A safety scanner looks out through a slot round a robot's nose. This part closes the slot above and behind, and carries electronics. Datum: centreline (x is positive to the robot's left), ahead of the axle, above ground.

- The scanner's top is at 184; nothing may hang below 188 over it.
- Two steel rails, inner faces ±127, are notched from 144 to 190 high, open ahead, with the notch's back at 226. The part enters from ahead and stays for good.
- Caster shelves, 125 to 133 high and from 170 to 315 ahead, meet the rails' outer faces. Each caster pushes up with as much as 370 N, 95 outside its rail; back the rails there.
- Covers' inner faces: 443 ahead, ±323 at the sides, with chamfered corners.
- On top: router, M4 at x −97 and 17, y 249 and 311; sounder, M4 at x 43 and 101, y 265 and 295; circuit board, M3 at (±70, 328 and 402) and (0, 340 and 390), its underside at 198.
- 50 a year.

Ceiling and back wall are one sheet of 2 mm S235 with a single fold, so no seam runs along the slot's inner corner. The steel welds straight to the rails.

The ceiling lies from 188 to 190 mm, which fills the top of the notch and leaves 4 mm over the scanner. It follows the covers' outline with 1 mm to spare.

Outside the rails the wall ends at 144.3 mm. Between them it has two gussets that reach down to 125 mm, with 0.3 mm of play to each rail. Welded there, they face the caster shelves through the rail, so a caster's push works against the liner's wall and not only against the rail's thin web.

Eight 4 mm holes take clinch studs for router and sounder, and six of 4.2 mm take standoffs for the board. All stand on the upper face and are pressed in first, because a press can't reach the ceiling once the liner is welded in.

The part in build123d (millimetres):

```python
"""Slot liner. The origin is on the ground under the axle; ahead is -y, and +x is the robot's left."""

from functools import cache
from math import radians, tan
from build123d import *

SIDES = (1, -1)
FRONT_Y = -445
HALF_W = 325
NOSE_X, NOSE_Y = 150, -314  # the nose chamfers run from the front face to the flanks
SLOT_Z, SLOT_TOP, SLOT_Y = 146, 188, -229  # scanner slot
SKIN, SEAM, RIP, RELIEF = 2, 1, 0.3, 1  # sheet; gap between covers; root gap of a welded corner; relief where two bends meet
EDGE_BREAK, SHORT_EDGE = 0.3, 30  # on the cut edges of the large sheets that a hand meets; reliefs and screw holes are drawn square
STUD_D = 4
SLOT_PLAY = 0.3
RAIL_X = 127
LINER_T, LINER_GAP = 2, 1
GUSSET_X = (100, 80)  # the liner's gussets: their inner edge at the foot and at the wall
CASTER_H = 125
SCANNER_Y = -345
BOARD_Y = -365
STANDOFF = (4.2, 10)
BOARD_HOLES = [(s * x, k * y) for x, y, ways in ((70, 37, SIDES), (0, 25, (0,))) for s in ways for k in SIDES]
ROUTER = (100, 76, 28)
SOUNDER = (44, 44, 22)
ROUTER_AT = (-40, -280)
SOUNDER_AT = (72, -280)
EAR = 14
EAR_T = 2
DOWN = (Align.CENTER, Align.CENTER, Align.MAX)


def facing(origin, outward, across):
    """A place whose z points out of a face."""
    return Plane(origin, x_dir=across, z_dir=outward).location


def upright(x, y, z, outward):
    """A place on a wall: z outward, x level, y up the wall."""
    return facing((x, y, z), outward, Vector(0, 0, 1).cross(Vector(outward)))


def grid(dx, dy):
    return [Pos(i * dx / 2, j * dy / 2) for i in SIDES for j in SIDES]


def on(place, spots):
    return [place * spot for spot in spots]


def drill(places, d, depth):
    """Holes into the piece that is being built, down the z of each place."""
    with Locations(*places):
        Cylinder(d / 2, depth, align=DOWN, mode=Mode.SUBTRACT)


def mirrored(corners):
    return [(-c[0], *c[1:]) for c in corners]


def both(corners):
    """The corners of the left half, then those of the right half."""
    return [*corners, *mirrored(corners)[::-1]]


def meet(a, b, c):
    """The corner in which three planes meet."""
    (p, q, r), (d, e, f) = zip(*((k.z_dir, k.z_dir.dot(k.origin)) for k in (a, b, c)))
    return tuple((q.cross(r) * d + r.cross(p) * e + p.cross(q) * f) / p.dot(q.cross(r)))


def folded(facets, bends, inside, thick=SKIN, radius=SKIN):
    """Sheet metal from the corners of its outer facets. The pairs in bends are joined by a bend;
    other facets that meet are cut back to a welded corner. The metal lies toward the point inside."""
    # A welded corner is drawn as it leaves the brake, with its root gap and without the bead
    rims, normals = {}, {}
    for name, corners in facets.items():
        rim = [Vector(c) for c in corners]
        normal = sum((a.cross(b) for a, b in zip(rim, rim[1:] + rim[:1])), Vector()).normalized()
        way = 1 if normal.dot(rim[0] - Vector(inside)) > 0 else -1
        rims[name], normals[name] = rim[::way], normal * way

    def edges(rim):
        return list(zip(rim, rim[1:] + rim[:1]))

    def neighbour(name, a, b):
        along = (b - a).normalized()
        for other, rim in rims.items():
            for k, (c, d) in enumerate(edges(rim)):
                in_line = max((c - a).cross(along).length, (d - a).cross(along).length) < 0.01
                if other != name and in_line and min((c - a).dot(along), (b - a).length) - max((d - a).dot(along), 0) > 1:
                    return other, k
        return None, None

    flats, folds = {}, []
    for name, rim in rims.items():
        lines = []
        for k, (a, b) in enumerate(edges(rim)):
            other, its = neighbour(name, a, b)
            half = tan(radians(normals[name].get_angle(normals[other]) / 2)) if other else 0
            bent = (name, other) in bends or (other, name) in bends
            back = (radius + thick) * half if bent else thick * half + RIP / 2 if other else 0
            lines.append((normals[name].cross((b - a).normalized()), back))
            if (name, other) in bends:
                folds.append((name, k, other, its))
        flats[name] = [corner + (m * (s - t * m.dot(n)) + n * (t - s * m.dot(n))) / (1 - m.dot(n) ** 2)
                       for corner, (m, s), (n, t) in zip(rim, lines[-1:] + lines, lines)]
    parts = [Solid.extrude(Face(Wire.make_polygon(flat)), normals[name] * -thick) for name, flat in flats.items()]
    parents = [fold[:2] for fold in folds]
    for name, k, other, its in folds:
        (a, b), (c, d), out = edges(flats[name])[k], edges(flats[other])[its], normals[name]
        along = (b - a).normalized()
        start, end = (RELIEF * ((name, (k + step) % len(flats[name])) in parents) for step in (-1, 1))
        a, b = a + along * max((d - a).dot(along), start), a + along * min((c - a).dot(along), (b - a).length - end)
        strip = Face(Wire.make_polygon([a, b, b - out * thick, a - out * thick]))
        parts.append(Solid.revolve(strip, out.get_angle(normals[other]), Axis(a - out * (radius + thick), along)))
    return parts[0].fuse(*parts[1:], tol=1e-4).clean()


def break_edges(sheet, thick, size):
    """Breaks the cut edges on both faces of the sheet that is being built. The blank is brushed so before it is folded; size 0 gives it as cut."""
    if not size:
        return
    owners = {}
    for face in sheet.faces():
        for edge in face.edges():
            owners.setdefault(edge, []).append(face)
    broad = [face for face in sheet.faces() if face.area > thick * sum(edge.length for edge in face.edges())]
    square = [edge for edge, (a, *b) in owners.items() if b and edge.length > 4 * thick and (a in broad or b[0] in broad)
              and a.normal_at(edge @ 0.5).get_angle(b[0].normal_at(edge @ 0.5)) > 60]
    # On a short edge, and beside a bend's relief, a chamfer has no room to run out: there the break stops short of the ends
    steps = [edge for edge in owners if edge.length < 2 * size]
    stopped = [edge for edge in square if edge.geom_type == GeomType.LINE and (edge.length < SHORT_EDGE or any(edge.distance_to(step) < 2 * thick for step in steps))]
    chamfer([edge for edge in square if edge.length > SHORT_EDGE and edge not in stopped], size)
    cuts = []
    for edge in stopped:
        corners = [edge @ 0 + (edge % 0) * size + face.normal_at(edge @ 0.5) * s * size for s in SIDES for face in owners[edge]]
        cuts.append(Solid.extrude(Face(Wire.make_polygon(corners)), (edge % 0) * (edge.length - 2 * size)))
    if cuts:
        add(cuts, mode=Mode.SUBTRACT)


FRONT = upright(0, FRONT_Y, 0, (0, -1, 0))
FLANK = {s: upright(s * HALF_W, 0, 0, (s, 0, 0)) for s in SIDES}
CHEEK = {s: upright(s * (NOSE_X + HALF_W) / 2, (NOSE_Y + FRONT_Y) / 2, 0, (s * (NOSE_Y - FRONT_Y), NOSE_X - HALF_W, 0)) for s in SIDES}


def ears(size):
    """Screw places on the two flanges of a bought case, which stands on z = 0."""
    return on(Pos(0, 0, EAR_T), grid(size[0] + EAR, size[1] - EAR))


LINER_TOP = Pos(0, 0, SLOT_TOP + LINER_T)
ROUTER_PLACE, SOUNDER_PLACE = LINER_TOP * Pos(ROUTER_AT), LINER_TOP * Pos(SOUNDER_AT)
LINER_EARS = on(ROUTER_PLACE, ears(ROUTER)) + on(SOUNDER_PLACE, ears(SOUNDER))
BOARD_POSTS = [LINER_TOP * Pos(x, BOARD_Y + y) for x, y in BOARD_HOLES]


@cache
def make_slot_liner(edge_break=EDGE_BREAK):
    """Ceiling and back wall of the scanner's slot; the interface board, router and sounder stand on it.
    Two gussets of the wall reach down between the rails and are welded to them, opposite the front caster shelves.
    Its studs and standoffs are pressed in first; then it slides into the rails from ahead, and they pass between these."""
    inset, sill, rail = SKIN + LINER_GAP, SLOT_Z - SKIN + SLOT_PLAY, RAIL_X - SLOT_PLAY
    level, back = Plane(LINER_TOP), SLOT_Y + SEAM + LINER_T
    plan = [meet(level, Plane(CHEEK[1]).offset(-inset), Plane(wall).offset(-inset)) for wall in (FRONT, FLANK[1])]
    knee = (HALF_W - inset, back, SLOT_TOP + LINER_T)
    lower = [(knee[0], sill), (rail, sill), (rail, CASTER_H), (GUSSET_X[0], CASTER_H), (GUSSET_X[1], sill)]
    facets = {"ceiling": both([*plan, knee]), "wall": both([knee, *((x, back, z) for x, z in lower)])}
    with BuildPart() as liner:
        add(folded(facets, [("ceiling", "wall")], (0, SCANNER_Y, SLOT_Z), LINER_T))
        drill(LINER_EARS, STUD_D, EAR_T + LINER_T)
        drill(BOARD_POSTS, STANDOFF[0], LINER_T)
        break_edges(liner, LINER_T, edge_break)
    return liner.part


result = make_slot_liner()
```
